Each ankle of a small running robot is moved by two push rods, and each rod by a drive higher on the shin. Design the arm between drive and rod.

Datum: centre of the drive's flange face; y points to the rod.

- Flange: pilot 14 mm across and 1.5 high. Three 3 mm pins, 2.5 mm proud, on a 24 mm circle, the first at 90 degrees to y. Six M3 threads on a 28 mm circle, the first on y.
- Rod: its ball joint, 5 mm bore and 9 mm wide, sits at y = 32 on a spacer 8 mm across and 2 thick. An M5 screw comes through it from outside. The ball's centre may lie no more than 14 mm from the flange face, where the rod's far end runs.
- Torque 20 N m peak, both ways, so 625 N at the rod when it pulls squarely, and up to 1.3 kN when it comes within 29 degrees of the arm's line.
- Open to dust and knocks.
- 400 a year.

A flat arm does this: a 38 mm round over the flange, a 13 mm round at the rod, and straight tangents between them. The large round leaves 1.6 mm outside the sunk heads of the flange screws.

Thickness comes from the M5 thread, which needs about its own diameter in aluminium. At 5 mm the ball's centre lies 5 + 2 + 4.5 = 11.5 mm out, inside the limit.

At y = 20 the arm is 24 mm wide, and a square pull of 625 N x 12 mm gives about 15 MPa in its plane. The worst case is the rod near the arm's line: 1.1 kN along the arm, 9 mm off its middle plane, bends the 73 mm³ beside the spacer to about 140 MPa. 7075 has reserve for that and holds the thread better than a softer grade.

The pilot seat, 1.8 mm deep, alone centres the arm. The pin holes are 3.1 mm, so the pins clock it and back up the screws. Flange face and outline are milled in one setting, and the countersinks from the other side. It is anodised.

The model, in CadQuery:

```python
"""Crank."""

import math
import cadquery as cq

CLEARANCE = {2: 2.4, 2.5: 2.9, 3: 3.4, 4: 4.5, 5: 5.5}
SUNK_HEAD = 2.24  # ISO 10642 head, in diameters
LEAD_IN = 0.3
BOLT_CIRCLE = 28
SUN_TEETH = 16  # in both stages; each of the three planets has twice as many, the ring five times
PILOT_D = 14
PILOT_H = 1.5
STAGE_RATIO = 6
GEAR_MODULE = 0.5
PILOT_SEAT = PILOT_H + 0.3
DOWEL_HOLE = 3.1  # the pilot alone centres a link; the pins clock it and back up its screws
CRANK, CRANK_T, CRANK_D, CRANK_TIP = 32, 5, 38, 13

SUN = SUN_TEETH * GEAR_MODULE
RING = SUN * (STAGE_RATIO - 1)


def flange_face(body):
    """What a link needs to sit on a module's flange at z = 0: pilot seat, dowel holes and screw holes."""
    return (
        body.faces("<Z").workplane(origin=(0, 0, 0))
        .circle(PILOT_D / 2).cutBlind(-PILOT_SEAT)
        .faces("<Z").edges(cq.selectors.NearestToPointSelector((0, 0, 0))).chamfer(LEAD_IN)
        .faces(">Z").workplane(origin=(0, 0, 0))
        .polarArray((SUN + RING) / 4, 0, 360, 3).hole(DOWEL_HOLE)
        .polarArray(BOLT_CIRCLE / 2, 30, 360, 6).cskHole(CLEARANCE[3], SUNK_HEAD * 3, 90)
    )


def two_rounds(y0, y1, r0, r1):
    """Two circles on the y axis and their tangents."""
    sine = (r0 - r1) / (y1 - y0)
    cosine = math.sqrt(1 - sine ** 2)
    a, b = (r0 * cosine, y0 + r0 * sine), (r1 * cosine, y1 + r1 * sine)
    return (
        cq.Workplane("XY")
        .moveTo(*a)
        .lineTo(*b)
        .threePointArc((0, y1 + r1), (-b[0], b[1]))
        .lineTo(-a[0], a[1])
        .threePointArc((0, y0 - r0), a)
        .close()
    )


crank = two_rounds(0, CRANK, CRANK_D / 2, CRANK_TIP / 2).extrude(CRANK_T)
crank = flange_face(crank)
crank = crank.faces(">Z").workplane(origin=(0, 0, 0)).pushPoints([(0, CRANK)]).hole(5)

result = crank
```
